- Needed: 2,000,000 a year, four in each RJ45 jack.
- Job: spring that presses on a plug's blade and carries its signal, and 0.5 A, to a circuit board.
- Datum: middle of the jack's front face; y toward the rear, z up, mm.
- Board: y 14.3 to 15.9, with a 0.7 hole at z 0.4 for soldering from behind.
- A moulded block, y 13.3 to 14.3, holds the root by its edges. Neighbours in the same row stand 2.04 away.
- Guide: a slot 0.7 wide, y 7.9 to 8.8, z 1.4 to 3.2.
- Plug: enters from the front with its top at z 2.67 or lower. Its blade's edge ends at about z 1.75 over y 6.
- Force: at least 1 N, for 750 matings.
- Free space above, to z 6.

A short spring with a steady force wants even bending, so the leaf tapers from 1.55 at the root to 0.46 at y 8.3. The wide root still leaves 0.49 to its neighbour in the row.

From the board the strip rises, turns over a knee and slopes down to a crown whose underside rests at about z 0.95. The blade lifts it by 0.8. I estimate 1.1 to 1.5 N over the range of plugs, to be measured. Beyond the crown the nose climbs until its underside is at z 2.69, just above the plug's top, so that the plug slides under it instead of butting on its end. Only 0.02 is spare with the plug against the roof, so this needs a test.

The strip is phosphor bronze, 0.3 thick, stamped in a progressive die with inside radii of 0.9, three thicknesses. Gold plating serves the wiping contact. The tail narrows to 0.46, which passes the 0.7 hole.

The part in CadQuery (millimetres):

```python
"""High contact."""

import math

import cadquery as cq

PLAY = 0.1
HALF_H = 8
CONTACT_W = 0.46
CONTACT_T, ROOT_W, TAPER_Y, BEND_R, HIGH_ROW = 0.3, 1.55, 8.3, 0.9, 0.4
BOARD_Y = 14.3
BOARD_T = 1.6
LEAD = 0.35
BLOCK_T = 1
BLOCK_Y, BOARD_BACK = BOARD_Y - BLOCK_T, BOARD_Y + BOARD_T
CONTACT_END = BOARD_BACK + LEAD
ROOT_L, NOSE = CONTACT_END - BLOCK_Y + PLAY / 2, [(1, -20, BEND_R), (2.2, 0, 0)]
CONTACT_STEPS = [(ROOT_L, -70, BEND_R), (1.4, 95, BEND_R), (4.25, -40, BEND_R), *NOSE]


def both_sides(half):
    """The points of a symmetric outline, from those of its right half."""
    return half + [(-x, y) for x, y in reversed(half)]


def bent_line(start, heading, steps, thickness):
    """The centre line of a strip: each step is a straight, then a bend to the left (+) or right (-)."""
    line = cq.Workplane("YZ").moveTo(*start)
    for length, angle, radius in steps:
        line = line.polarLine(length, heading)
        if angle:
            chord = 2 * (radius + thickness / 2) * math.sin(math.radians(abs(angle) / 2))
            direction = math.radians(heading + angle / 2)
            line = line.tangentArcPoint((chord * math.cos(direction), chord * math.sin(direction)))
            heading += angle
    return line.wire()


narrow, wide = CONTACT_W / 2, ROOT_W / 2
plan = [(narrow, CONTACT_END), (narrow, BOARD_Y), (wide, BOARD_Y), (wide, BLOCK_Y), (narrow, TAPER_Y), (narrow, 0)]
blank = cq.Workplane("XY").polyline(both_sides(plan)).close().extrude(HALF_H, both=True)

contact = (
    cq.Workplane("XZ", origin=(0, CONTACT_END, HIGH_ROW))
    .rect(2 * ROOT_W, CONTACT_T)
    .sweep(bent_line((CONTACT_END, HIGH_ROW), 180, CONTACT_STEPS, CONTACT_T))
    .intersect(blank)
)

result = contact
```
